A pair of these plates closes the sides of a vibrating counter mass and holds its magnet. Each bolts to a bar with three M4 threads, 28 mm apart; the middle one is the datum, with x along the feed and z up. A magnet mount has M4 threads at x = 23.4, z = 16 and 31 mm, and must slide ±1 mm along x to set the air gap, which lies at x = −7 between z = 7 and 37. A feeler gauge has to reach it. A 5 mm lead in an 8 mm bush leaves one plate at x = 33.9, z = 10. The fixed base lies at z = −17 and the moving top plate at z = 38. Leaf springs pass x = ±40 at z = 0, leaning 15° toward +x; they are 32 mm wide and run between the two plates, which stand 34 mm apart. The plate should weigh at least 0.14 kg, as counter mass. The magnet pulls with 15 N. Yearly need: 400.

Weight is useful here, so I fill the space between the leaves with 6 mm S235: a parallelogram 80 mm long and 45 mm high, with its ends at 15° like the springs. It weighs 0.16 kg. It stops 2 mm under the top plate and 8 mm above the base, well beyond the small swing.

The mount's screws run in slots of 6 × 4.5 mm, which give an M4 screw its ±1 mm along the feed and little play in height. A window 6 mm wide and 14 mm high lies over the air gap for the gauge.

The lead hole is 8 mm, countersunk to 9.5 mm on one face for the bush's flare. The same plate serves both sides; on the second the hole stays open, which saves a second drawing.

The outline is laser-cut. Holes and slots are milled, so that the mount slides evenly. Chrome plating protects the visible faces.

CAD program (CadQuery, mm):

```python
"""Side plate 100. Lies flat: its y is the drive's z. The brief's datum, the middle one of the three bar holes, lies at x = 0.56, y = 17."""

from math import radians, tan
import cadquery as cq

CLEARANCE = {3: 3.4, 4: 4.5, 5: 5.5, 6: 6.6, 8: 9}
LEAN = 15  # of the leaves, from upright
SLOPE = tan(radians(LEAN))
AIR_GAP = 0.8
GAP_TRAVEL = 1  # each way, of the mount screws in their slots
MOUNT_FACE = 18  # where the magnet's foot bears
MOUNT_SCREW_X = 24
PLATE_CORNER = 1
LEAD_HOLE = 8
BUSH_FLARE = 9.5


class Drive:
    """A size of drive. Its origin is the middle of the base plate's top; its pieces are drawn in place."""

    def __init__(self, span, lean_x, bar_z, side_z, side_t, side_pitch, side_screw, window, lead_x, lead_z,
                 core, foot, mount_z, mount_pitch, mount_screw):
        self.span = span  # between the spring seats
        self.lean_x = lean_x  # middle of that span at z = 0
        self.bar_z = bar_z
        self.side_z = side_z
        self.side_t = side_t
        self.side_pitch = side_pitch
        self.side_screw = side_screw  # screws are (thread, length)
        self.window = window  # over the air gap: width, height, z
        self.lead_x = lead_x  # of the bush
        self.lead_z = lead_z
        self.core = core  # E core: height, depth, stack
        self.foot = foot  # the magnet's: thickness, width, height
        self.mount_z = mount_z
        self.mount_pitch = mount_pitch
        self.mount_screw = mount_screw

    def middle(self, z):
        return self.lean_x + z * SLOPE

    def seat_x(self, end, z):
        return self.middle(z) + end * self.span / 2

    def slanted(self, z0, z1):
        """Side view of what reaches from seat to seat between two heights."""
        return [(self.seat_x(end, z), z) for end, z in ((-1, z0), (1, z0), (1, z1), (-1, z1))]

    pole_x = property(lambda d: MOUNT_FACE - d.foot[0] - d.core[1])
    side_holes = property(lambda d: [(d.middle(d.bar_z) + k * d.side_pitch, d.bar_z) for k in (-1, 0, 1)])
    mount_holes = property(lambda d: [(MOUNT_SCREW_X, d.mount_z + z) for z in pair(d.mount_pitch)])
    window_at = property(lambda d: (d.pole_x - AIR_GAP / 2, d.window[2]))
    mount_slot = property(lambda d: (d.mount_screw[0] + 2 * GAP_TRAVEL, CLEARANCE[d.mount_screw[0]]))


SMALL = Drive(
    span=80, lean_x=-4, bar_z=17,
    side_z=(8, 53), side_t=6, side_pitch=28, side_screw=(4, 10), window=(6, 14, 36), lead_x=34.5, lead_z=27,
    core=(30, 20, 16), foot=(4, 31, 12),  # magnet
    mount_z=40.5, mount_pitch=15, mount_screw=(4, 12))  # its mount


def pair(pitch):
    return (-pitch / 2, pitch / 2)


d = SMALL

plate = (
    cq.Workplane("XY")
    .polyline(d.slanted(*d.side_z)).close()
    .extrude(d.side_t)
    .edges("|Z").fillet(PLATE_CORNER)
    .faces(">Z").workplane(origin=(0, 0, 0))
    .pushPoints(d.mount_holes)  # slots that set the air gap
    .slot2D(*d.mount_slot)
    .cutThruAll()
    .pushPoints([d.window_at])  # for the feeler gauge
    .slot2D(d.window[1], d.window[0], 90)
    .cutThruAll()
    .pushPoints(d.side_holes)
    .hole(CLEARANCE[d.side_screw[0]])
    .pushPoints([(d.lead_x, d.lead_z)])
    .cskHole(LEAD_HOLE, BUSH_FLARE, 90)
)

result = plate
```
